This part is the foot of a manipulator's column; it spreads the column's load onto a steel floor plate that is already anchored. Sixty a year, used indoors. All positions are from the column's axis.

- Column: 160 mm pipe, welded on upright, with four 12 mm gussets on the diagonals that reach 170 mm from the axis.
- Floor plate: 20 mm thick, with M16 threads at (±158, ±158), (0, ±158) and (±158, 0). Six screws are used; the two on the x axis stay free.
- Anchor nuts and washers at (±222, ±222) must stay accessible, so keep within 410 mm square.
- Overturning moment 3.3 kN·m, from any side as the arm slews.
- The fitter must be able to plumb the column after it is set down.

The plate has to carry a reversing 3.3 kN·m into six screws and let the column be trued on site. I laser-cut it from 20 mm S235, which welds readily to the pipe and gussets.

It is 380 mm square with 25 mm corners. Tipping toward the side with two screws, and pivoting on the levelling screws 132 mm out, the furthest screws pull about 4.7 kN each. A corner screw sits 53 mm beyond its gusset's end, so the plate bends with 4.7 kN x 53 mm = 250 N·m. Over a strip about 100 mm wide that is some 37 MPa.

All eight 17.5 mm holes are cut, so the plate matches the floor plate in any quarter turn. Four M12 threads at (±132, ±132) take levelling screws that push on the floor plate. They lie 187 mm out on the diagonals, past the gussets' ends, where a spanner reaches the nuts. A 60 mm hole opens the foot of the pipe.

CAD program (build123d, mm):

```python
"""Base plate."""

from build123d import *

CLEAR = {4: 4.5, 5: 5.5, 6: 6.6, 8: 9, 10: 11, 12: 13.5, 16: 17.5}  # ISO 273 medium
BASE_W, BASE_T, BASE_R, BASE_BOLT_AT, JACK_AT, BASE_VENT = 380, 20, 25, 158, 132, 60
SIDES = (-1, 1)


def four(x, y=None):
    return [(sx * x, sy * (y or x)) for sx in SIDES for sy in SIDES]


def nearest(sketch, x, y):
    return sketch.vertices().sort_by_distance((x, y, 0))[0]


def outline(*corners):
    """A plate's outline: corners are (x, y) or (x, y, radius)."""
    with BuildSketch() as shape:
        Polygon(*[c[:2] for c in corners], align=None)
        for x, y, radius in (c for c in corners if len(c) == 3):
            fillet(nearest(shape, x, y), radius)
    return shape.sketch


def holes(points, d):
    with Locations(*points):
        Hole(d / 2)


def plate(shape, thickness, *drillings):
    """A flat piece with through holes: each drilling is (points, diameter)."""
    with BuildPart() as piece:
        extrude(shape, amount=thickness, dir=(0, 0, 1))
        for points, d in drillings:
            holes(points, d)
    return piece.part


def oblong(length, width, radius=2):
    return outline(*[(sx * length / 2, sy * width / 2, radius) for sx, sy in ((-1, -1), (1, -1), (1, 1), (-1, 1))])


CENTRE = [(0, 0)]
BASE_BOLTS = four(BASE_BOLT_AT) + [(0, s * BASE_BOLT_AT) for s in SIDES]
BASE_HOLES = BASE_BOLTS + [(s * BASE_BOLT_AT, 0) for s in SIDES]

result = plate(oblong(BASE_W, BASE_W, BASE_R), BASE_T, (BASE_HOLES, CLEAR[16]), (four(JACK_AT), 12), (CENTRE, BASE_VENT))
```
